Please design the alignment post on top of a prosthetic knee. The knee's aluminium head already forms the dome; your part supplies the standard four-sided post above it.

Datum: the dome's centre, up positive. The post's tip is at 34.5 mm and 16 mm across its flats, with faces undercut by 14 degrees from a foot at 22.3 mm. Four set screws press on them. The head has a 20 mm bore on the axis, open at 22.3 mm. Below, the bore enters a slot 18.2 mm wide, whose ceiling is at 11.5 mm and which runs 20.5 mm forward and 16 mm back. The bore is also cut down through the slot's sides, so that a 20 mm shank can pass between them. The post must stay square to this slot.

A brake pad pushes up on your part's underside, at 7.5 mm, with 7.8 kN, 2 mm ahead of the axis. A steel horn pushes back on its front end, 12.5 mm ahead, with 4.7 kN. The set screws can pull it upward with 6 kN. We build 1,000 knees a year; they get wet.

The post has to take screw points, a brake pad and a horn, all of which would mark aluminium. I turn it from stainless 420, mill the flats, then harden and temper it.

It goes in from below. A flange, 25 × 18.16 mm and 4 mm thick, lies against the slot's ceiling, so an upward pull is held by form and not by friction. About 150 mm² bear there, which puts the pad's 7.8 kN at 52 MPa on the aluminium. The set screws' 6 kN pull the same way, and both together make 92 MPa. The flange's long sides fit the slot with 0.04 mm of play and square the post. Its underside and front end are the hard faces for pad and horn.

The shank is ground to 20.04 mm for a press fit in the 20 mm bore, which stops any rocking. No grinding wheel reaches into a sharp corner at the flange, and the radius left there would hold the flange off the ceiling. So the shank has an undercut next to the flange, 2 mm wide and 0.4 mm deep, with corners of 0.3 mm radius. The lower radius ends 0.08 mm inside the bore's edge; with a depth of 0.3 mm it would reach 0.02 mm past it. The press fit keeps a length of 7.3 mm. The flange's long sides are milled 1 mm up into the undercut, which leaves no feather edge there.

The undercut faces meet the foot in a radius of 2.8 mm. That leaves a neck 11.5 mm square, without a sharp corner where bending is greatest. A turned stub holds the part while flats and flange are milled in line.

The model, in build123d:

```python
"""Knee pyramid."""

import math
from build123d import *

BREAK = 0.5  # how far below the foot the shank's lead-in ends
PLAY = 0.04  # clearance in the slot, taken off the flange's width
KNEE_Z = 455
KNEE_DOME_Z = 464.5
DOME_R = 25
PYRAMID_FOOT, PYRAMID_TOP, PYRAMID_ROOT_R = 22.3, 34.5, 2.8
PYRAMID_WIDTH = 16
PYRAMID_ANGLE = 14
PYRAMID_CORNER_R = 9.8
SET_SCREW_ANGLES = (0, 90, 180, 270)
PYRAMID_POST = [(PYRAMID_CORNER_R, PYRAMID_TOP - 2.5), (PYRAMID_CORNER_R - 1, PYRAMID_TOP), (0, PYRAMID_TOP)]
ROOF_Z = 17
SLOT_HALF = 9.1
SLOT_TOP = 21
DOME_HEIGHT = KNEE_DOME_Z - KNEE_Z
SHANK_D, SHANK_PRESS, CORE_FLANGE = 20, 0.04, (25, 2 * SLOT_HALF - PLAY)
SHANK_R, SHANK_FOOT, CORE_FOOT, CORE_BLANK_R = (SHANK_D + SHANK_PRESS) / 2, SLOT_TOP - DOME_HEIGHT, ROOF_Z - DOME_HEIGHT, 15.6
UNDERCUT_WIDTH, UNDERCUT_DEPTH, UNDERCUT_CORNER_R = 2, 0.4, 0.3  # the grinding wheel runs out here; the lower radius ends inside the bore's edge
UNDERCUT_R, UNDERCUT_TOP = SHANK_R - UNDERCUT_DEPTH, SHANK_FOOT + UNDERCUT_WIDTH
KNEE_PYRAMID_SECTION = [  # (radius, z); a third number reaches that corner on an arc of that radius
    (0, CORE_FOOT), (CORE_BLANK_R, CORE_FOOT), (CORE_BLANK_R, SHANK_FOOT), (UNDERCUT_R + UNDERCUT_CORNER_R, SHANK_FOOT),
    (UNDERCUT_R, SHANK_FOOT + UNDERCUT_CORNER_R, UNDERCUT_CORNER_R), (UNDERCUT_R, UNDERCUT_TOP - UNDERCUT_CORNER_R),
    (UNDERCUT_R + UNDERCUT_CORNER_R, UNDERCUT_TOP, UNDERCUT_CORNER_R), (SHANK_R, UNDERCUT_TOP), (SHANK_R, PYRAMID_FOOT - 1.5),
    (PYRAMID_CORNER_R, PYRAMID_FOOT - BREAK), *PYRAMID_POST,
]


def figure(corners, plane=Plane.XZ):
    """A closed sketch through corners."""
    with BuildSketch(plane) as sketch:
        with BuildLine():
            for start, end in zip(corners, [*corners[1:], corners[0]]):
                if len(end) > 2:
                    RadiusArc(start[:2], end[:2], end[2])
                else:
                    Line(start[:2], end[:2])
        make_face()
    return sketch.sketch


def rounded(corners, plane=Plane.XZ):
    """A closed sketch through corners (u, v, radius of that corner)."""
    with BuildSketch(plane) as sketch:
        Polygon(*(corner[:2] for corner in corners), align=None)
        for u, v, radius in corners:
            if radius:
                fillet(sketch.vertices().sort_by_distance((u, v, 0))[0], radius)
    return sketch.sketch


def pyramid_flank(angle):
    """What is milled away beside one face of a pyramid; its root is round."""
    foot, head = (PYRAMID_WIDTH / 2 - (PYRAMID_TOP - z) * math.tan(math.radians(PYRAMID_ANGLE)) for z in (PYRAMID_FOOT, 2 * DOME_R))
    return rounded([(foot, PYRAMID_FOOT, PYRAMID_ROOT_R), (2 * DOME_R, PYRAMID_FOOT, 0), (2 * DOME_R, 2 * DOME_R, 0), (head, 2 * DOME_R, 0)], Plane.XZ.rotated((0, 0, angle)))


def pyramid(section):
    """A turned blank whose post is milled to the four undercut faces."""
    with BuildPart() as dome:
        revolve(figure(section), Axis.Z)
        for angle in SET_SCREW_ANGLES:
            extrude(pyramid_flank(angle), amount=DOME_R, both=True, mode=Mode.SUBTRACT)
    return dome.part


def core_flange():
    length, width = CORE_FLANGE
    return milled_pocket(-length / 2, length / 2, -width / 2, width / 2, 1, Plane.XY.offset(CORE_FOOT))


def milled_pocket(start, end, low, high, radius, plane):
    return rounded([(u, v, radius) for u, v in ((start, low), (end, low), (end, high), (start, high))], plane)


with BuildPart() as part:
    add(pyramid(KNEE_PYRAMID_SECTION))
    with BuildSketch(Plane.XY.offset(CORE_FOOT)):
        Circle(DOME_R)
        add(Pos(0, 0, -CORE_FOOT) * core_flange(), mode=Mode.SUBTRACT)
    extrude(amount=SHANK_FOOT + UNDERCUT_WIDTH / 2 - CORE_FOOT, mode=Mode.SUBTRACT)  # on into the undercut, so that no feather edge stays

result = part.part
```
